- Job: drive a 16 mm rod in a 32 mm air bore, carrying the seal, guide ring and switch magnet.
- Datum: front face, toward the rod; x positive rearward.
- Rings, outside x inside x width: magnet 31.2 x 25 x 3.5 (split), seal 32 x 24 x 3, wear ring 31.8 x 29 x 2.5 (split).
- At full stroke the first 3.3 mm stands in a wider relief, which the seal must not enter.
- Rod: shoulder on the front face, spigot 12.96 x 8.5 mm, then an O-ring 9.5 x 1.5 squeezed to 1.2 mm. An M8 stud with a 12 mm shoulder clamps from behind.
- Stop rings, 29 mm outside and 21.2 mm inside: one strikes the front face with up to 5 kN; one is carried at the rear. The latter's seat end has a bead 0.6 mm thick with a 20.4 mm bore.
- Air to 1 MPa. 5,000 a year.

The order of the rings follows from the relief at the front. The magnet can enter it and the seal cannot, so the magnet goes first and the seal groove starts at 6.4 mm.

The land ahead of the magnet groove takes the front stop ring's blow. About 2.8 kN acts outside the groove's 25 mm root, 1 mm out on average. With a 1.8 mm land this gives about 70 MPa in bending, which 6061-T6 carries. Aluminium also lets the magnet's field through.

The outside is 31.4 mm, so the wear ring touches the bore and the metal does not. The other lands are 0.9 mm.

The rod's socket is 13 mm across and 9.7 mm deep, which leaves the O-ring its 1.2 mm. At the rear, a hub 21 mm across and 1.8 mm high has a 20.2 mm undercut for the stop ring's bead.

It is turned from bar, with ring grooves and rod seat in one chucking.

The part in CadQuery (millimetres):

```python
"""Piston, its front face on z = 0; z runs rearward and is the brief's x."""

import cadquery as cq

BORE = 32
EDGE = 0.3  # broken edges
BUMPER_HUB_D, BUMPER_HUB_H = 21, 1.8
UNDERCUT_D = 20.2
UNDERCUT_W = 0.8
PISTON_D, PISTON_HOLE, FRONT_LAND, LAND = 31.4, 8.2, 1.8, 0.9
MAGNET_HOLE = 25
MAGNET_GROOVE_W = 3.7
SEAL_GROOVE_D = 24
SEAL_GROOVE_W = 3.2
WEAR_GROOVE_D = 29
WEAR_GROOVE_W = 2.6
SEAL_GROOVE_AT = FRONT_LAND + MAGNET_GROOVE_W + LAND
WEAR_GROOVE_AT = SEAL_GROOVE_AT + SEAL_GROOVE_W + LAND
PISTON_GROOVES = {"magnet": (MAGNET_HOLE, FRONT_LAND, MAGNET_GROOVE_W), "seal": (SEAL_GROOVE_D, SEAL_GROOVE_AT, SEAL_GROOVE_W),
                  "wear ring": (WEAR_GROOVE_D, WEAR_GROOVE_AT, WEAR_GROOVE_W)}
PISTON_L = WEAR_GROOVE_AT + WEAR_GROOVE_W + LAND
ROD_SPIGOT_D = 13
ROD_SPIGOT_L = 8.5
PISTON_GLAND_H = 1.2  # room for the O-ring between rod and piston


def ring_groove(root_d, outer_d, z, width):
    """The room of a groove from z upward."""
    return cq.Workplane("XY", origin=(0, 0, z)).circle(outer_d / 2).circle(root_d / 2).extrude(width)


length = PISTON_L + BUMPER_HUB_H
hub = cq.Workplane("XY").circle(BUMPER_HUB_D / 2).extrude(length).faces(">Z").edges().chamfer(EDGE)
piston = (
    cq.Workplane("XY")
    .circle(PISTON_D / 2)
    .extrude(PISTON_L)
    .faces("<Z or >Z")
    .edges()
    .chamfer(EDGE)
    .union(hub)
    .faces("<Z")
    .workplane()
    .cboreHole(PISTON_HOLE, ROD_SPIGOT_D, ROD_SPIGOT_L + PISTON_GLAND_H)
    .faces("<Z")
    .edges(cq.selectors.RadiusNthSelector(0))
    .chamfer(EDGE)
)
for root_d, at, width in (*PISTON_GROOVES.values(), (UNDERCUT_D, PISTON_L, UNDERCUT_W)):
    piston = piston.cut(ring_groove(root_d, BORE, at, width))

result = piston
```
